A reducer's output turns on two angular contact ball bearings, set against each other. Their preload depends on a stack of ground parts that varies by some tenths of a millimetre, and this part makes up the difference. It goes over an 88.02 mm seat and lies between a fixed shoulder of 98 mm diameter and the bearing's inner ring, which is 97.6 mm across. Next to the shoulder the seat has a grinding run-out, 2 mm wide and 87.4 mm in diameter. Two puller slots, round with a 10 mm radius, cut into the shoulder to 44.5 mm from the axis. The space measures 0.6 to 1.4 mm and is known before the ring is pressed on. At the worst tilting load and thrust about 15 kN presses on it. 3,000 reducers a year take one each.

Preload is chosen here, not machined in: shims are ground in grades from 0.6 to 1.4 mm, nominally 1 mm, and the measured stack picks the grade.

The ring is 88.3 mm inside, so it slips over the seat with 0.14 mm all round, and 97 mm outside, just within the bearing ring's edge. Over the run-out it has 0.45 mm all round. If it lies that far off centre, it stands 0.15 mm past the bearing ring's edge but still within the shoulder's 98 mm, which does no harm. Its face measures 1,270 mm², and the puller slots leave about 1,180 mm² of that backed to carry 15 kN, or 13 MPa, far below what hardened spring steel stands.

Only 3,000 a year, at nearly 100 mm across, wouldn't repay a blanking tool of that size, so the ring is laser-cut from hardened sheet. Grinding both faces then gives the thickness and takes off the cut's burr. The shape has no tabs or slots, so it fits either way up.

CAD program (CadQuery, mm):

```python
"""Main shim."""

import cadquery as cq

MAIN_SHIM_BORE, MAIN_SHIM_OD, MAIN_SHIM_T = 88.3, 97, 1  # graded 0.6 to 1.4, and chosen from the measured stack before the ring is pressed on

shim = (
    cq.Workplane("XY")
    .circle(MAIN_SHIM_OD / 2)
    .circle(MAIN_SHIM_BORE / 2)
    .extrude(MAIN_SHIM_T)
)

result = shim
```
